This part ends the twist of a prosthetic shin's shock absorber at 10 degrees each way, and takes all torque above the 45 Nm that the elastomer pads carry. It sits on a 5 mm hardened stud, which stands out sideways from a 40 mm shaft to 24.5 mm from the shaft's axis. Round it is a pocket in the hard-anodised aluminium housing, 5.2 mm wide and 18 mm high. The pocket's ends are half rounds of 2.6 mm radius, centred 22.6 mm from the axis and 16.35 degrees to each side of the middle. The shaft also moves 8 mm lengthwise: at rest the stud's middle is 4.5 mm above the pocket's floor, and it rises from there. One goes in each of 200 units a year.

The stop meets the pocket's ends hard, so the contact should be broad. A block with round edges of 2.2 mm radius nests in the 2.6 mm ends, and does not strike them with a corner. At 10 mm wide, it reaches both ends after just 10 degrees.

It is 4.5 mm thick, from the shaft's surface to the stud's tip, and leaves at least 0.5 mm to the pocket's outer wall. With a height of 8 mm it can follow the 8 mm stroke inside the 18 mm pocket. Every 10 Nm of extra torque puts about 530 N on it, because the edge touches the pocket's end 34 degrees off the direction of travel, which leaves a lever of 18.7 mm. From square to the stud the force leans 41 degrees, so some 350 N of it pushes the block outward along the stud. Should the press fit slip, the push ends within 0.25 mm, where the edge lies in the middle of the pocket's end.

A reamed hole of 4.97 mm is pressed onto the stud, so no screw can work loose. Phosphor bronze is kinder to the anodised pocket than hard steel would be. Flat bar with such rounded edges is not a usual stock section, and a year's 200 blocks take only about 2 m. So the section is milled from square-edged bar, and the block is then sawn off, drilled and reamed.

The part in CadQuery (millimetres):

```python
"""Twist stop. Pressed onto its stud. Its round edges fit the ends of its pocket.
Z is the shaft's axis, upward from the housing's underside; the pocket's floor is at z 11.5. The stud points along X, and the block is drawn at rest."""

import cadquery as cq

press = 0.03
stud_d = 5
stud_z = 16
stud_tip = 24.5
slider_w = 10
slider_t = 4.5
slider_h = 8
twist_stop_r = 2.2

result = (
    cq.Workplane("YZ", origin=(stud_tip - slider_t, 0, stud_z))
    .rect(slider_w, slider_h)
    .extrude(slider_t)
    .edges("|Z")
    .fillet(twist_stop_r)
    .faces(">X")
    .workplane(centerOption="CenterOfBoundBox")
    .hole(stud_d - press)
)
```
